Two batteries stand side by side in a robot, their feet held by the floor. Their tops need holding too, by something that a crew member removes by hand in the field. Measure from the midline and from the batteries' tops.

- Each battery is 138 mm wide, with 12 mm between them, so the outer faces lie 144 mm from the midline. The top edges are chamfered 6 mm.
- An M6 threaded rod rises between them and ends 30 mm above their tops.
- Terminal clamps end 29 mm behind the rod; lifting straps begin 34 mm ahead of it.
- The hull's walls stand 155 mm from the midline.
- A side bump of 1 g tips a 17 kg battery outwards with about 85 N at its top edge.
- One a robot, thirty a year.

One strip across both batteries, pulled down by the rod in the middle, keeps them from jumping. With its ends folded down, it also keeps them from leaning outwards.

The strip is 4.76 mm 5052, laser cut and bent; this alloy takes the bends without cracking. It is 24 mm wide, 26 mm with its insulating sleeve, so it lies clear between the terminal clamps and the straps. The legs stand 290.6 mm apart inside, which keeps the sleeve 0.3 mm off each battery, and reach 30 mm down. Under 85 N at its end, a leg sees 2.6 N m, or about 30 MPa. Outside the sleeve, 4 mm remain to the hull's walls.

The bends' inside radius is 6.35 mm, and the batteries' chamfers leave room for it, so the bar lies flat on their tops. A single 6.6 mm hole slips over the rod, and a wing nut does the rest.

A hand lifts the strip off beside live terminals. Bare, and dropped 18 mm too far back, it would bridge the two clamps behind the rod, which stand 70 mm apart with 24 V between them. So its edges are rounded, and an adhesive-lined heat-shrink sleeve, 1 mm thick once shrunk, covers it. The sleeve runs 5 mm past each leg's end and is pinched shut there while hot. Only a 16 mm circle round the hole is cut away, so that the nut bears on metal; it is too small to reach from clamp to clamp. The model below is the metal alone, 1 mm above the batteries' tops. It is drawn with sharp edges; they are filed round before the sleeve goes on.

The part in FreeCAD (millimetres):

```python
"""Battery bar."""

import FreeCAD as App
import Part
from FreeCAD import Vector

PLATE = 4.76
CLEAR = {3: 3.4, 4: 4.5, 5: 5.5, 6: 6.6, 8: 9}
HULL_BEND = 6.35
BATTERY = (229, 138, 210)
BATTERY_GAP = 12
SLEEVE = 1  # heat-shrink round the strip, which insulates it from the terminals

WIDTH = 24
HEIGHT = 36


def block(half, bottom, top, radius):
    """A block across the bar, with its two upper edges along x rounded."""
    box = Part.makeBox(WIDTH, 2 * half, top - bottom, Vector(-WIDTH / 2, -half, bottom))
    edges = [e for e in box.Edges if abs(e.CenterOfMass.z - top) < 0.001 and abs(e.CenterOfMass.y) > half / 2]
    return box.makeFillet(radius, edges)


# z = 0 is the batteries' tops, on which the sleeve lies
half = BATTERY_GAP / 2 + BATTERY[1] + 0.3 + SLEEVE + PLATE
top = SLEEVE + PLATE
bottom = top - HEIGHT

bar = block(half, bottom, top, HULL_BEND + PLATE)
bar = bar.cut(block(half - PLATE, bottom, SLEEVE, HULL_BEND))
bar = bar.cut(Part.makeCylinder(CLEAR[6] / 2, PLATE, Vector(0, 0, SLEEVE)))

result = bar
Part.show(result)
```
